A robot's plastic body is bolted to its chassis from below, and nobody can hold nuts inside it. Along each side, three M6 bolts come up through 7 mm holes in the 3 mm ASA floor, in a straight line at −255, 0 and 255 mm from the middle one. We want something on the inside that receives them and keeps the plastic from creeping or cracking under the grip. Crews lift the robot by its body, so the six bolts together may carry 540 N. Beside the middle bolt, the foot of another piece begins 13 mm from the bolt line. The floor may be wet. 100 pieces a year.

Lifting puts 540 / 6 = 90 N on each bolt, which is little. The steady grip on plastic matters more. The body of an M6 clinch nut is 11 mm across, and round a 7 mm hole it would bear on only 57 mm². A metal strip spreads that along the floor.

One strip joins all three nuts, so they stay in place and can't turn while the bolts are driven from below. The nuts are pressed in from above, into 8.7 mm holes, so the bolts pull them tighter into the strip.

It is laser-cut from 2 mm 5052 sheet, 532 mm long and 22 mm wide. Half the width is 11 mm, which leaves 2 mm to the neighbouring foot. The round ends leave no corner to dig into the ASA, and the flat face takes glue.

The model, in CadQuery:

```python
"""Nut strip. Spreads the bolts' grip over the tub's floor."""

import cadquery as cq

TUB_BOLT_YS = (-255, 0, 255)
STRIP_W = 22
STRIP_T = 2
CLINCH = {4: (7.9, 2, 5.4), 5: (8.7, 2, 6.4), 6: (11, 4, 8.7)}  # body, its height, shank

result = (
    cq.Workplane("XY")
    .slot2D(TUB_BOLT_YS[-1] - TUB_BOLT_YS[0] + STRIP_W, STRIP_W, 90)
    .extrude(STRIP_T)
    .pushPoints([(0, y) for y in TUB_BOLT_YS])
    .circle(CLINCH[6][2] / 2)
    .cutThruAll()
)
```
